This is the body of a crane's switch cabinet, five a year, closed by a floor and a roof of 260 x 900 mm whose inner faces are 844 mm apart. An 800 x 780 mm panel weighing 35 kg goes in through the front and hangs on the back; the door seals round the front opening.

Side fittings use M5 screws and 25 mm cable bushes. Positions are depth from the middle (front negative), then height above the floor's underside. Seen from the front, right: isolator (-80, 640), screws ±48, bushes ±19. Left, each with a central bush: stop button (-60, 720), sounder (25, 720) and aerial (10, 540), screws ±48; resistors (-60, 258) and (25, 258), screws ±162; resistor (-72, 545), screws ±94. Left, hinge screws without bushes: (-113, 150) and (-113, 700), ±18.

Back, both sides and two front lips come from one strip of 3 mm DC01, so no upright edge needs a weld. The strip is 844 mm wide and has four bends of 3 mm inner radius. The lips are bent first, while the sides still lie flat.

Each lip is 40 mm. That gives the door's seal a flat face and leaves an opening of 900 - 80 = 820 mm, 10 mm more than the panel on either side. The back stays plain and continuous, to carry the panel's weight.

A 3 mm wall gives an M5 screw few threads, and a loose nut is hard to hold beside a full panel. The 18 screw holes are therefore 6.4 mm, for press-in nuts, and eight 25 mm holes take the cable bushes. All are drilled in a jig after folding, so the bends' tolerance doesn't move them against the floor.

CAD program (build123d, mm):

```python
"""Cabinet wrap. z = 0 is its lower edge, 3 mm above the floor's underside; the front faces -x, and the left side +y."""

from build123d import *

OUTLET_D = 25
CABINET_D = 260
CABINET_W = 900
CABINET_H = 850
CABINET_T = 3
CABINET_LIP = 40
DOOR_T = 2
DOOR_GAP = 4
HINGE_ZS = (150, 700)
HINGE_T = 3
WALL_SCREWS = [(26, -18), (26, 18)]
CLINCH = {5: (6.4, 8.7, 2), 6: (8.7, 11, 4)}  # thread: hole, body, height
RESISTOR_ATS = [(-60, 258), (25, 258)]
RESISTOR_SCREWS = [(0, -162), (0, 162)]
BUTTON_SCREWS, ISOLATOR_AT, ISOLATOR_WAY, CABINET_BUTTON_AT, AERIAL_AT = [(0, -48), (0, 48)], (-80, 640), 19, (-60, 720), (10, 540)
GANTRY_RESISTOR_AT = (-72, 545)
GANTRY_RESISTOR_SCREWS = [(0, -94), (0, 94)]
SOUNDER_AT = (25, 720)
CUT = Mode.SUBTRACT
BASE = (Align.CENTER, Align.CENTER, Align.MIN)


def outline(points, plane=Plane.XY):
    """A polygon; a third number rounds that corner."""
    with BuildSketch(plane) as sketch:
        Polygon(*[p[:2] for p in points], align=None)
        for x, y, radius in (p for p in points if len(p) > 2):
            fillet(sketch.vertices().sort_by_distance((x, y, 0))[0], radius)
    return sketch.sketch


def folded(path, thick, radius):
    """The section of a sheet that lies to the left of a path and is bent at its corners."""
    points = [Vector(p) for p in path]
    ways = [(b - a).normalized() for a, b in zip(points, points[1:])]
    right, left = [], []
    for point, a, b in zip(points, [ways[0], *ways], [*ways, ways[-1]]):
        across = point + Vector(-a.Y - b.Y, a.X + b.X) * (thick / (1 + a.dot(b)))
        turn = a.cross(b).Z
        right.append((point.X, point.Y, radius + thick * (turn > 0)) if turn else (point.X, point.Y))
        left.append((across.X, across.Y, radius + thick * (turn < 0)) if turn else (across.X, across.Y))
    return outline(right + left[::-1])


def rod(diameter, start, end, mode=Mode.ADD):
    run = Vector(end) - Vector(start)
    with Locations(Plane(start, z_dir=run)):
        Cylinder(diameter / 2, run.length, align=BASE, mode=mode)


def cross_holes(listed):
    for mouth, way, diameter, depth in listed:
        rod(diameter, mouth, Vector(mouth) + Vector(way) * depth, CUT)


WRAP_PATH = [(x * CABINET_D / 2, s * (CABINET_W / 2 - lip)) for x, s, lip in ((-1, -1, CABINET_LIP), (-1, -1, 0), (1, -1, 0), (1, 1, 0), (-1, 1, 0), (-1, 1, CABINET_LIP))]
WRAP_H = CABINET_H - 2 * CABINET_T
SIDE_FITTINGS = (("Isolator", -1, ISOLATOR_AT, BUTTON_SCREWS, (ISOLATOR_WAY, -ISOLATOR_WAY), 14, 348), ("Stop button", 1, CABINET_BUTTON_AT, BUTTON_SCREWS, (0,), 6, 348),
                 ("Braking resistor", 1, RESISTOR_ATS[0], RESISTOR_SCREWS, (0,), 8, 290), ("Braking resistor", 1, RESISTOR_ATS[1], RESISTOR_SCREWS, (0,), 8, 360),
                 ("Aerial", 1, AERIAL_AT, BUTTON_SCREWS, (0,), 5, 340), ("Gantry resistor", 1, GANTRY_RESISTOR_AT, GANTRY_RESISTOR_SCREWS, (0,), 8, 275),
                 ("Sounder", 1, SOUNDER_AT, BUTTON_SCREWS, (0,), 5, 357))
HINGE_X = -CABINET_D / 2 - DOOR_GAP - DOOR_T - HINGE_T
WALL_NUTS = [*[(s, x + u, z + v) for _, s, (x, z), screws, *_ in SIDE_FITTINGS for u, v in screws], *[(1, HINGE_X + u, z + v) for z in HINGE_ZS for u, v in WALL_SCREWS]]
WALL_WAYS = [(s, x, z + v) for _, s, (x, z), _, ways, *_ in SIDE_FITTINGS for v in ways]
WRAP_HOLES = [((x, s * CABINET_W / 2, z - CABINET_T), (0, -s, 0), d, CABINET_T) for spots, d in ((WALL_WAYS, OUTLET_D), (WALL_NUTS, CLINCH[5][0])) for s, x, z in spots]

with BuildPart() as part:
    extrude(folded(WRAP_PATH, CABINET_T, CABINET_T), WRAP_H)
    cross_holes(WRAP_HOLES)

result = part.part
```
